Sideways pushes on a quadcopter's motors try to swing the arms about their roots. This part ties a left and a right arm together, across the front or the rear of the frame.

- It lies against the arms' undersides. Two M3 screws come down through each arm: the inner ones at x = ±120.0 from the centre line, the outer ones at x = ±126.7 and 6.0 mm further from the frame's middle.
- The screws reach 4 mm below the arms and need a thread there that no spanner has to hold.
- A 100 N sideways knock on a motor can pull it with up to 260 N. In the other direction a second tie takes the load.
- The arms stand on 12 mm foam feet that may squash to half.
- Light weight matters.
- 4,000 a year, two for each frame.

Since the pull is what counts, a flat strip will do: 3 mm phenolic laminate, 11 mm wide in the middle. It would bow under compression, but the brief leaves that direction to the other tie.

The strip flares toward its ends to make room for the screws. There the threads are press nuts in 4.2 mm holes, pushed in from below so that the screws pull them home. Strip and nut flange together make 4 mm, so the screws end flush, 8 mm above the floor.

A teardrop window lightens each flare. Beside its wide end about 9 x 3 mm of section remains, and 260 N gives roughly 10 MPa. The centres of the inner nut holes keep 4.9 mm from the edge, so the knurls don't split the laminate. The ends are cut parallel to the arms. All of it is routed from sheet, with window tips of 1.3 mm radius that the cutter can enter.

The model, in CadQuery:

```python
"""End brace."""

import math
import cadquery as cq

PLATE_T = 3  # thickness of the strip
PRESS_HOLE = 4.2
DIAGONAL, TRACK = 570, 410
MOTOR = (TRACK / 2, math.sqrt(DIAGONAL ** 2 - TRACK ** 2) / 2)
ARM_ANGLE = 41.5
LUG_AT = -98
LUG_PITCH, LUG_SPAN = 9, 25
BRACE_W, BRACE_FLARE_R = 11, 60
BRACE_LAP, BRACE_TIP_R = 6, 3  # the end that lies under the arm
END_BRACE = dict(inner=134.5, flare=67, rim=5.5, window=(90.5, 112), web=5)
BRACE_WINDOW_R, BRACE_WINDOW_TIP_R = 2.9, 1.3


def both_halves(half):
    """The corners of a right half, closed by their mirror image."""
    return half + [(-x, y) for x, y in reversed(half)]


def teardrop(big, big_r, small, small_r):
    """A window between two round ends."""
    dx, dy = small[0] - big[0], small[1] - big[1]
    way = math.atan2(dy, dx)
    turn = math.acos((big_r - small_r) / math.hypot(dx, dy))

    def on_round(centre, r, angle):
        return centre[0] + r * math.cos(angle), centre[1] + r * math.sin(angle)

    return (
        cq.Workplane("XY")
        .moveTo(*on_round(big, big_r, way + turn))
        .threePointArc(on_round(big, big_r, way + math.pi), on_round(big, big_r, way - turn))
        .lineTo(*on_round(small, small_r, way - turn))
        .threePointArc(on_round(small, small_r, way), on_round(small, small_r, way + turn))
        .close()
    )


def pair(point):
    x, y = point
    return [(x, y), (-x, y)]


def in_plan(x, y):
    """A place on the rear right arm, in the frame's plan."""
    c, s = math.cos(math.radians(ARM_ANGLE)), math.sin(math.radians(ARM_ANGLE))
    return MOTOR[0] + x * c - y * s, MOTOR[1] + x * s + y * c


def lug_holes(side):
    """The two screws of a lug: side 1 takes an end brace, side -1 a side brace."""
    return [(LUG_AT + way * LUG_PITCH / 2, side * LUG_SPAN / 2) for way in (-1, 1)]


def along_brace(point, side):
    """A place on the rear right arm as (along, outward) of the brace on that side."""
    x, y = in_plan(*point)
    return (x, y) if side > 0 else (y, x)


def brace_holes(side):
    return [p for hole in lug_holes(side) for p in pair(along_brace(hole, side))]


def brace(side, inner, flare, rim, window, web):
    """A strip along x, its y counted from the middle of the frame. The ends are cut parallel to the arms."""
    (x0, y0), (x1, y1) = [along_brace((x, y - side * BRACE_LAP), side) for x, y in lug_holes(side)]
    on_end = lambda y: x0 + (y - y0) * (x1 - x0) / (y1 - y0)
    bolt_x, bolt_y = along_brace(lug_holes(side)[1], side)
    outer = bolt_y + rim
    half = [(on_end(inner), inner), (on_end(outer), outer), (bolt_x, outer), (flare, inner + BRACE_W)]
    corners = both_halves(half)
    outline = (
        cq.Sketch()
        .polygon(corners + corners[:1])
        .vertices()
        .filter(lambda v: abs(v.Center().x) > flare + 1)
        .fillet(BRACE_TIP_R)
        .reset()
        .vertices()
        .filter(lambda v: abs(v.Center().x) < flare + 1)
        .fillet(BRACE_FLARE_R)
        .reset()
    )
    strip = cq.Workplane("XY").placeSketch(outline).extrude(PLATE_T)
    big = (window[1] - BRACE_WINDOW_R, inner + web + BRACE_WINDOW_R)
    small = (window[0] + BRACE_WINDOW_TIP_R, inner + web + BRACE_WINDOW_TIP_R)
    opening = teardrop(big, BRACE_WINDOW_R, small, BRACE_WINDOW_TIP_R).extrude(PLATE_T)
    holes = cq.Workplane("XY").pushPoints(brace_holes(side)).circle(PRESS_HOLE / 2).extrude(PLATE_T)
    return strip.cut(opening).cut(opening.mirror("YZ")).cut(holes)


result = brace(1, **END_BRACE)
```
